The smallest gear of a hobby servo sits on the motor's shaft and starts a 5:1 reduction. Heights are from the motor's front face.

- Shaft: plain steel, 1.5 mm, ending at 4.8. The motor's boss stands 1.6 high.
- Mating wheel: acetal, 50 teeth, module 0.3, pressure angle 20 degrees, profile shift -0.5, face from 3.5 to 4.5, centres 9.0 mm apart.
- Room: a round space 4.4 mm across with its ceiling at 5.1, open toward the wheel.
- Load: 3.2 mN m at stall; 13,000 rpm running free, in grease.
- It must not slip or work loose over the servo's life.
- 200,000 a year.

Five to one against 50 teeth means 10 teeth. So few at 20 degrees would be cut away at the root, so the profile is shifted outward by 0.4 module. The tip circle becomes 3.84 mm, inside the 4.4 mm space.

Between the 2.49 mm root circle and the shaft only 0.5 mm of wall is left. A plastic pinion pressed on with so little wall would relax and slip. Free-cutting brass holds the press and machines quickly: the blank is turned and drilled from rod, the bore reamed to 1.48 mm for a 0.02 mm press, and the teeth hobbed on that bore so that they run true to it.

The pinion is 2.0 mm long, from 2.8 to 4.8. It overlaps the 1 mm wheel at both edges, so small errors in height cost no tooth contact. A 0.1 mm chamfer starts it on the shaft.

The part in CadQuery (millimetres):

```python
"""Pinion. Its lower end, which goes on to the shaft first, is z = 0 here and stands 2.8 above the motor's front face."""

from math import acos, cos, pi, radians, sin, tan
import cadquery as cq

PINION_1 = (0.3, 10, 20, 0.4, 3.84, 2.49)
THINNING = 0.05  # each tooth is thinned by this part of its module
PINION_FACE = 2.0
PINION_BORE_D = 1.48


def teeth(gear):
    """An involute spur gear's outline with round roots; a tooth points along x."""
    module, count, pressure_angle, shift, tip_d, root_d = gear
    angle, pitch = radians(pressure_angle), 2 * pi / count
    r_base, r_tip, r_root = module * count / 2 * cos(angle), tip_d / 2, root_d / 2
    r_foot = max(r_base, r_root + 0.35 * module)
    involute = lambda a: tan(a) - a
    half = lambda r: (pi / 2 + 2 * shift * tan(angle) - THINNING) / count + involute(angle) - involute(acos(r_base / r))
    polar = lambda r, a: (r * cos(a), r * sin(a))
    flank = [r_foot + (r_tip - r_foot) * t for t in (0, 0.12, 0.35, 0.65, 1)]
    outline = cq.Workplane("XY").moveTo(*polar(r_foot, -half(r_foot)))
    for i in range(count):
        mid = i * pitch
        outline = (
            outline
            .spline([polar(r, mid - half(r)) for r in flank[1:]], includeCurrent=True)
            .threePointArc(polar(r_tip, mid), polar(r_tip, mid + half(r_tip)))
            .spline([polar(r, mid + half(r)) for r in flank[-2::-1]], includeCurrent=True)
            .threePointArc(polar(r_root, mid + pitch / 2), polar(r_foot, mid + pitch - half(r_foot)))
        )
    return outline.close()


def bore(d, depth, lead_in):
    """A hole's room from its mouth at z = 0 upward, with a lead-in chamfer."""
    return (
        cq.Workplane("XZ")
        .polyline([(0, 0), (d / 2 + lead_in, 0), (d / 2, lead_in), (d / 2, depth), (0, depth)])
        .close()
        .revolve(360, (0, 0), (0, 1))
    )


pinion = teeth(PINION_1).extrude(PINION_FACE).cut(bore(PINION_BORE_D, PINION_FACE, lead_in=0.1))

result = pinion
```
